Design the tray that carries the melody reeds of a toy accordion and leads air from each to its own valve port. From the centre of the flat seat, the ports are 8 x 20 mm at x 0, ±18.5, ±37 and ±55.5. Seven metal reed plates, each 17.3 x 36 x 2 mm, lie over them at the same pitch, sealed with wax. Tongues and rivets stand 1.5 mm off both faces of a plate, and the tongues swing further. The seat has locating ribs 39 mm apart and screw bosses that leave 140 mm between them. Clamps bear 1.8 mm above the seat and reach inward to x ±66.5. The tray is bedded on the seat in sealant, round every port. A hard yank on the bellows, 3.2 kPa, tries to lift the tray with 17 N. No air may pass from one note to the next. Make 100,000 a year, for indoor use.

Each plate needs its own closed chamber, so the tray is one ABS moulding with seven of them, made in a simple two-plate mould.

The tray is 139.6 x 38.6 mm, which leaves 0.2 mm at each side and end. Its floor is 1.8 mm thick, level with the clamps, and runs out 4 mm at each end as an ear for them. Its flat underside leaves 10.5 mm between ports for the sealant.

A chamber is 15 x 33 mm and 7.2 mm deep, so the inner tongue can swing. The walls between chambers are about 3.4 mm at the top. That leaves each plate a ledge of about 1.1 mm along its sides and 1.4 mm at its ends, on which the wax can seal.

Above the ledge is a pocket, 1.2 mm deep with 0.1 mm of play all round. It places the plate, and 0.8 mm of the plate stands out.

The part in FreeCAD (millimetres):

```python
"""Treble reed block."""

import math

import FreeCAD as App
import Part
from FreeCAD import Vector

WALL = 2
DRAFT = 1
KEYS = 7
KEY_PITCH = 18.5
PORT = (8, 20)
TREBLE_NOTES = [("C4", "D4"), ("E4", "F4"), ("G4", "A4"), ("C5", "B4"), ("E5", "D5"), ("G5", "F5"), ("B5", "A5")]
PLATE_L = {"Long": 44, "Middle": 36, "Short": 36}
TONGUES = {  # size; the blade's thickness at root and tip, which gives the note; the tip's set, which 2 to 3 kPa would close
    "C3": ("Long", 0.26, 0.26, 1.1), "G3": ("Long", 0.36, 0.33, 0.55),
    "C4": ("Middle", 0.19, 0.28, 0.6), "D4": ("Middle", 0.21, 0.26, 0.5), "E4": ("Middle", 0.23, 0.22, 0.45), "F4": ("Middle", 0.24, 0.21, 0.45),
    "G4": ("Middle", 0.27, 0.21, 0.35), "A4": ("Middle", 0.29, 0.16, 0.3), "B4": ("Middle", 0.32, 0.15, 0.25), "C5": ("Middle", 0.34, 0.15, 0.25),
    "D5": ("Short", 0.16, 0.11, 0.25), "E5": ("Short", 0.18, 0.12, 0.2), "F5": ("Short", 0.19, 0.12, 0.18),
    "G5": ("Short", 0.21, 0.11, 0.15), "A5": ("Short", 0.23, 0.1, 0.12), "B5": ("Short", 0.26, 0.1, 0.1),
}
PLATE_W = 17.3
PLATE_PLAY = 0.1
POCKET = 1.2
BLOCK_H, BLOCK_FLOOR, BLOCK_WALL, BLOCK_RIM, BLOCK_EAR, PLATE_LAP, DUCT_H = 9, 1.8, 3.5, 2.8, 4, 1.5, 4


def row(count, pitch):
    return [(i - (count - 1) / 2) * pitch for i in range(count)]


def reed_size(note):
    return TONGUES[note][0]


def plate_length(notes):
    return PLATE_L[reed_size(notes[0])]


def tray_size(notes):
    return len(notes) * KEY_PITCH - BLOCK_WALL + 2 * (BLOCK_RIM + BLOCK_EAR), max(map(plate_length, notes)) + 2 * (BLOCK_RIM - PLATE_LAP)


KEY_X = row(KEYS, KEY_PITCH)
TREBLE_PORTS = [(x, PORT[0]) for x in KEY_X]  # (place, width) in the reed block


def outline(size, radius, z=0):
    x, y = size[0] / 2 - radius, size[1] / 2 - radius
    corners = [Vector(x, y, z), Vector(-x, y, z), Vector(-x, -y, z), Vector(x, -y, z)]
    if not radius:
        return Part.makePolygon(corners + corners[:1])
    arcs = [Part.makeCircle(radius, c, Vector(0, 0, 1), 90 * i, 90 * (i + 1)) for i, c in enumerate(corners)]
    edges = []
    for arc, following in zip(arcs, arcs[1:] + arcs[:1]):
        edges += [arc, Part.makeLine(arc.Vertexes[-1].Point, following.Vertexes[0].Point)]
    return Part.Wire(edges)


def pad(size, thickness, radius=1, taper=0):
    base = outline(size, radius)
    if not taper:
        return Part.Face(base).extrude(Vector(0, 0, thickness))
    inset = thickness * math.tan(math.radians(taper))
    top = outline((size[0] - 2 * inset, size[1] - 2 * inset), radius - inset if radius else 0, thickness)
    return Part.makeLoft([base, top], True, True)


notes = TREBLE_NOTES
places = TREBLE_PORTS

rooms = [(x, KEY_PITCH - BLOCK_WALL, plate_length(n) - 2 * PLATE_LAP) for x, n in zip(row(len(notes), KEY_PITCH), notes)]
tray_l, tray_w = tray_size(notes)
body = pad((tray_l - 2 * BLOCK_EAR, tray_w), BLOCK_H + POCKET - BLOCK_FLOOR, 0, taper=DRAFT / 2)
block = pad((tray_l, tray_w), BLOCK_FLOOR).fuse(body.translated(Vector(0, 0, BLOCK_FLOOR))).removeSplitter()
for x, width, length in rooms:
    room = pad((width, length), BLOCK_H - BLOCK_FLOOR, 0.5, taper=-DRAFT / 2)
    pocket = pad((PLATE_W + 2 * PLATE_PLAY, length + 2 * (PLATE_LAP + PLATE_PLAY)), POCKET, 0.5)
    block = block.cut(room.translated(Vector(x, 0, BLOCK_FLOOR))).cut(pocket.translated(Vector(x, 0, BLOCK_H)))
for x, width in places:
    block = block.cut(pad((width, PORT[1]), DUCT_H, WALL, taper=DRAFT).translated(Vector(x, 0, 0)))

result = block.removeSplitter()
Part.show(result)
```
